This cover closes the rear of a servo motor over its encoder board and cable ends. Datum: its rim on the compressed gasket, on the shaft's axis, z rearward, x toward the cables.

- The seat below is 78.7 mm square. For the cables it reaches x 54.5 between y -14 and 16, and x 62 at the outermost screw.
- Mounting screws pass outside at (±31.8, ±31.8), heads 10 across.
- Board, plugs and wires rise to z 14.2.
- Four M4 heads, 7 across, at (35, 21.5) and its quarter turns, rise to z 2.1. They lie outside the seal.
- M3 screws hold the cover at (35, -21.5), its quarter turns, and (57.8, 1). Metal sleeves round them, 4.0 across, end at z 10.1 and take the screws' force.
- Nothing may pass z 29.
- IP65, 90 C inside, mains voltage. 30,000 a year.

Mains voltage and 90 C ask for an insulating plastic that resists flame and keeps its shape. I choose PBT with 30 % glass, in a flame-retardant V-0 grade because the plain one burns, injection-moulded and parted at the rim.

Walls and roof are 2.5 mm thick. The inside is 14.6 mm high, which clears the wires by 0.4 mm, and the whole cover is 17.1 mm high. Sides have 0.6 degrees of draft.

At the M3 screws the outside steps down to z 10.1, level with the sleeves. The heads then bear on the metal, and the gasket's squeeze does not depend on how hard they are tightened. The holes are 4.2 mm at the top and widen toward the rim, to leave the mould. A lug at the tip of the cable hood takes the fifth screw, so the hood's tip does not lift.

Notches 3.6 mm high clear the M4 heads and stay outside the sealed room. Above each notch a hole of 4.4 mm cores out the solid corner. Flutes at the corners let the mounting screws pass.

The part in CadQuery (millimetres):

```python
"""Encoder cover."""

import cadquery as cq
from math import cos, radians, tan

FRAME = 80
BOLT_CIRCLE = 90
BOLT_AT = BOLT_CIRCLE / 2 * cos(radians(45))
HOUSING_L = 74.5
FLUTE_R = 5.7
FLUTE_EASE = 1.5  # a flute's root has this much more radius than its half width
BODY_DRAFT = 0.5  # the motor's die-cast housing narrows this much toward the rear, and the cover takes its outline from the housing's rear end
PLASTIC_DRAFT = 1
SHIELD_T = 4.5
REAR_TAPER = HOUSING_L * tan(radians(BODY_DRAFT))
REAR_FLAT, REAR_FLUTE_R = FRAME / 2 - REAR_TAPER, FLUTE_R + REAR_TAPER
SHIELD_END = HOUSING_L + SHIELD_T
SCREW_OUT, SCREW_SIDE = 35, 21.5
SHIELD_SCREWS = [(SCREW_OUT, SCREW_SIDE), (-SCREW_SIDE, SCREW_OUT), (-SCREW_OUT, -SCREW_SIDE), (SCREW_SIDE, -SCREW_OUT)]
COVER_HOLE = 4.2
OUTLET_X = 45.2
OUTLET_Y = 1
CABLE_PITCH = 11.5
EAR_R = 9.3
HOOD_SCREW, HOOD_LUG_R, HOOD_BLEND = (57.8, OUTLET_Y), 4.2, 0.8  # a fifth screw holds the hood's tip down
COVER_SCREWS = [*[(x, -y) for x, y in SHIELD_SCREWS], HOOD_SCREW]
GASKET_GAP = 1.9
COVER_Z = SHIELD_END + GASKET_GAP
MOTOR_L, NOTCH_END, LUG_END = 98, 84.5, 91
COVER_H = MOTOR_L - COVER_Z
COVER_LOBE_R, COVER_EDGE_R, COVER_DRAFT = 2, 0.8, 0.6
NOTCH_OUT, NOTCH_SIDE, NOTCH_R, NOTCH_DRAFT = 31, 17.5, 3, 3.5
COVER_WALL, COVER_ROOM_R, LUG_CORE_D = 2.5, 2.5, 4.4


def lean(length, angle):
    return length * tan(radians(angle))


def add_hood(sketch, flat, hood_r, blend):
    """The cable outlet on the +x side of an outline, blended into its flat."""
    length, width = OUTLET_X + hood_r, CABLE_PITCH + 2 * hood_r
    reach = width / 2 + 0.1
    roots = cq.selectors.BoxSelector((flat - 1, OUTLET_Y - reach, -1), (flat + 1, OUTLET_Y + reach, 1))
    return (
        sketch.reset()
        .push([(length / 2, OUTLET_Y)])
        .rect(length, width)
        .reset()
        .clean()
        .vertices(">X")
        .fillet(hood_r)
        .reset()
        .vertices(roots)
        .fillet(blend)
        .reset()
    )


def body_outline(flat, flute_r, lobe_r):
    """A square with a flute round each mounting screw, and the cable outlet."""
    side = BOLT_AT - flute_r
    flutes = cq.selectors.BoxSelector((-side - 1, -side - 1, -1), (side + 1, side + 1, 1))
    outline = (
        cq.Sketch()
        .rect(2 * flat, 2 * side)
        .rect(2 * side, 2 * flat)
        .clean()
        .vertices(flutes)
        .fillet(flute_r + FLUTE_EASE)
        .reset()
        .vertices(">X or <X or >Y or <Y")
        .fillet(lobe_r)
    )
    return add_hood(outline, flat, EAR_R, COVER_LOBE_R)


def corner_notches(z, side, height, angle):
    """One corner of each of the four lobes: side 1 at the end shield's screws, -1 at the cover's."""
    size = 4 * NOTCH_R
    notch = (
        cq.Workplane("XY", origin=(NOTCH_OUT + size / 2, side * (NOTCH_SIDE + size / 2), z))
        .placeSketch(cq.Sketch().rect(size, size).vertices().fillet(NOTCH_R).reset())
        .extrude(height, taper=angle)
    )
    return [notch.rotate((0, 0, 0), (0, 0, 1), 90 * i) for i in range(4)]


def cover_room(wall=COVER_WALL):
    """The inside of the cover at its rim."""
    flat, side, lug, hood_r = REAR_FLAT - wall, NOTCH_SIDE - wall, NOTCH_OUT - wall, EAR_R - wall
    across_flutes = BOLT_CIRCLE - 2 * (REAR_FLUTE_R + wall)
    room = (
        cq.Sketch()
        .rect(2 * lug, 2 * lug)
        .rect(across_flutes, across_flutes, angle=45, mode="i")
        .rect(2 * flat, 2 * side)
        .rect(2 * side, 2 * flat)
        .clean()
        .vertices()
        .fillet(COVER_ROOM_R)
    )
    return add_hood(room, flat, hood_r, HOOD_BLEND)


def cover_skin():
    """The outside of the cover, with the recesses for four screws and the lug for the fifth."""
    skin = (
        cq.Workplane("XY")
        .placeSketch(body_outline(REAR_FLAT, REAR_FLUTE_R, COVER_LOBE_R))
        .extrude(COVER_H, taper=COVER_DRAFT)
    )
    for recess in corner_notches(COVER_H, -1, LUG_END - MOTOR_L, PLASTIC_DRAFT):
        skin = skin.cut(recess)
    skin = skin.faces(">Z").edges().fillet(COVER_EDGE_R)

    tip, lug_h = OUTLET_X + EAR_R, LUG_END - COVER_Z
    lug = (
        cq.Workplane("XY", origin=(tip, OUTLET_Y, 0))
        .slot2D(2 * (HOOD_SCREW[0] - tip) + 2 * HOOD_LUG_R, 2 * HOOD_LUG_R)
        .extrude(lug_h, taper=COVER_DRAFT)
    )
    # the two upright edges where the lug meets the hood's tip
    lug_roots = cq.selectors.BoxSelector(
        (tip - 0.5, OUTLET_Y - HOOD_LUG_R - 0.3, 1), (tip + 0.5, OUTLET_Y + HOOD_LUG_R + 0.3, lug_h - 1)
    )
    return skin.union(lug).edges(lug_roots).fillet(HOOD_BLEND)


room = (
    cq.Workplane("XY")
    .placeSketch(cover_room())
    .extrude(COVER_H - COVER_WALL, taper=COVER_DRAFT)
    .faces(">Z")
    .edges()
    .fillet(COVER_EDGE_R)
)
cover = cover_skin().cut(room)

# The room that the cover leaves for the heads of the end shield's screws.
for notch in corner_notches(0, 1, NOTCH_END - COVER_Z, NOTCH_DRAFT):
    cover = cover.cut(notch)

lug_cores = (
    cq.Workplane("XY", origin=(0, 0, NOTCH_END - COVER_Z))
    .pushPoints(SHIELD_SCREWS)
    .circle(LUG_CORE_D / 2)
    .extrude(MOTOR_L - NOTCH_END - COVER_WALL, taper=COVER_DRAFT)
)
hole_l = LUG_END - COVER_Z
screw_holes = (
    cq.Workplane("XY")
    .pushPoints(COVER_SCREWS)
    .circle(COVER_HOLE / 2 + lean(hole_l, COVER_DRAFT))
    .extrude(hole_l, taper=COVER_DRAFT)
)

result = cover.cut(lug_cores).cut(screw_holes)
```
